Two of these roll pasta dough into sheets between them.

- Sheet width wanted: at least 160 mm. End flanges leave 180.4 mm between them.
- The two axes come as close as 30.4 mm, where the gap must be 0.4 mm.
- A steel journal is pressed into each end. Its knurled plug is 19.06 mm across and up to 14 mm long.
- In one of the two rollers, a 12 mm shaft runs right through.
- Dough pushes with up to 400 N, spread along the length. The roller may bow by 0.05 mm at most.
- Torque: 4 N·m in use, 12 N·m in a shove on the crank.
- A plastic lip rubs on the surface. Dough and flour touch it; it is wiped, never washed.
- Mass under 300 g each.
- 100,000 a year.

Axes 30.4 mm apart with a 0.4 mm gap fix the diameter at 30 mm. A length of 180 mm leaves 0.4 mm of end play between the flanges.

The mass limit decides the material. As a tube with an 18 mm bore, the roller weighs about 220 g in aluminium and 630 g in steel. Extruded 6063-T6 is chosen; its wear under the lip is to be tested.

The bore clears the 12 mm shaft, so one piece serves both places. With I = 34,600 mm⁴, 400 N bows the tube by 0.013 mm.

The outside is turned, and a 19 mm seat, 14 mm deep, is bored in each end. The journals' knurls bite 0.03 mm deep into these seats. Outside and seats must run true to each other, or the gap would vary at each turn. A 0.5 mm chamfer at each mouth leads the journal in, and the outer edges are broken by 0.3 mm.

The part in CadQuery (millimetres):

```python
"""Roller."""

import cadquery as cq

ROLLER_D, ROLLER_L, ROLLER_BORE = 30, 180, 18
SEAT_D, SEAT_L = 19, 14  # journal seats
ROLLER_X = ROLLER_L / 2


def turned(points):
    """A solid about z through points (radius, z)."""
    return cq.Workplane("XZ").polyline(points).close().revolve(360, (0, 0, 0), (0, 1, 0))


end, seat = ROLLER_X, SEAT_D / 2
half = [
    (ROLLER_BORE / 2, end - SEAT_L),
    (seat, end - SEAT_L),
    (seat, end - 0.5),
    (seat + 0.5, end),
    (ROLLER_D / 2 - 0.3, end),
    (ROLLER_D / 2, end - 0.3),
]

result = turned(half + [(r, -z) for r, z in reversed(half)])
```
